- Fixed bearing on which a sample holder tilts by hand, inside a vacuum coater's glass jar.
- Datum: where the vertical post's axis crosses the level tilt axis. The post is 11.11 mm in diameter; the glass is 39 mm behind its axis.
- In front, a yoke 12 mm thick with an 8.1 mm bore has its rear face 55 mm from the datum. An M5 × 8 screw and a 15 mm washer retain it, over a wave washer that needs a 0.6 mm gap.
- A 3 mm stop pin, 9.5 mm above the tilt axis, runs in a track 4 mm deep in the yoke.
- A thermistor with an M4 stud 5 mm long enters from below, 43 mm from the datum. Its signal returns through its case to the post.
- Load: 0.12 N m of weight, and a hand's 10 N at 98 mm from the yoke's rear face.
- 1e-6 mbar. 100 a year.

One piece has to grip the post, carry the yoke and pass the thermistor's signal. I turn it from 6061 aluminium, which is light and takes the sensor's heat and current well. It stays bare, because anodising would insulate the thermistor from the post.

The body is 26 mm in diameter and 72 mm long. The post passes through an 11.2 mm cross hole, and an M6 set screw reaches it from the rear end, in a recess of 11 mm.

An 8 mm spigot carries the yoke. It is 12.6 mm long, 0.6 mm more than the yoke is thick. The retaining washer therefore stops on the spigot, and the wave washer alone sets the friction. Weight and hand give 0.12 + 10 × 0.098 = 1.1 N m. Where the M5 thread hollows the spigot, that is 1,100 / 42.6 = 26 MPa.

The stop pin's hole is 7 mm deep, so a 10 mm pin stands out by 3 mm and stays off the floor of its track. Post, pin and sensor holes are drilled in a jig.

Blind M5, M4 and pin holes would shut in about 70 mm³ of air behind screw, stud and pin, which would seep out and slow the pumping to 1e-6 mbar. So the M4's 3.3 mm core drill runs right through the body and opens at its top. The M5's 4.2 mm one goes 25 mm deep to meet it, and a 1.5 mm hole leads into it from the pin's hole, 12 mm below the face; the pin rests on the step round that hole. The spigot's root, hollowed by 4.2 mm, is still stronger than the section in the sum above.

The part in OpenSCAD (millimetres):

```openscad
// Tilt housing. The origin is on the tilt axis at the yoke's rear face, 55 mm in front of
// the brief's datum; +z points forward to the yoke, and +y up.

$fn = 96;

PITCH = [[2, 0.4], [3, 0.5], [4, 0.7], [5, 0.8], [6, 1], [8, 1.25], [10, 1.5]];
TRIPOD_R = 113;
TRIPOD_HOLE = 11.2;
TILT_D = 26;
YOKE_Y = -58;
YOKE_T = 12;
WAVE_GAP = 0.6;
TILT_PIN_R = 9.5;
THERMISTOR_Z = -12;

length = TRIPOD_R + 17 + YOKE_Y;
edge_chamfer = 1.5;
eps = 0.01;

// Runs along +z from the face at z = 0.
module hole(d, depth) {
    translate([0, 0, -eps])
        cylinder(d = d, h = depth + eps);
}

// A thread whose core drill runs on to a depth of its own, to let the air out.
module tapped(d, depth, core_depth) {
    pitch = lookup(d, PITCH);
    hole(d, depth);
    hole(round((d - pitch + 0.01) * 10) / 10, core_depth);
}

// A shaft with a chamfered lower edge and a narrower journal on top.
module body() {
    rotate_extrude()
        polygon([
            [0, -length],
            [TILT_D / 2 - edge_chamfer, -length],
            [TILT_D / 2, -length + edge_chamfer],
            [TILT_D / 2, 0],
            [8 / 2, 0],
            [8 / 2, YOKE_T + WAVE_GAP],
            [0, YOKE_T + WAVE_GAP]
        ]);
}

difference() {
    body();

    // M6
    translate([0, 0, -length]) {
        hole(11, 4);
        hole(6, 17);
    }

    translate([0, 0, 17 - length])
        rotate([-90, 0, 0])
            cylinder(d = TRIPOD_HOLE, h = TILT_D + 2 * eps, center = true);

    translate([0, 0, YOKE_T + WAVE_GAP])
        rotate([180, 0, 0])
            tapped(5, 8, 25); // meets the thermistor's hole

    translate([0, TILT_PIN_R, 0])
        rotate([180, 0, 0]) {
            hole(3, 7);
            hole(1.5, -THERMISTOR_Z); // vents it into the thermistor's hole
        }

    translate([0, -TILT_D / 2, THERMISTOR_Z])
        rotate([-90, 0, 0])
            tapped(4, 7, TILT_D + eps); // right through
}
```
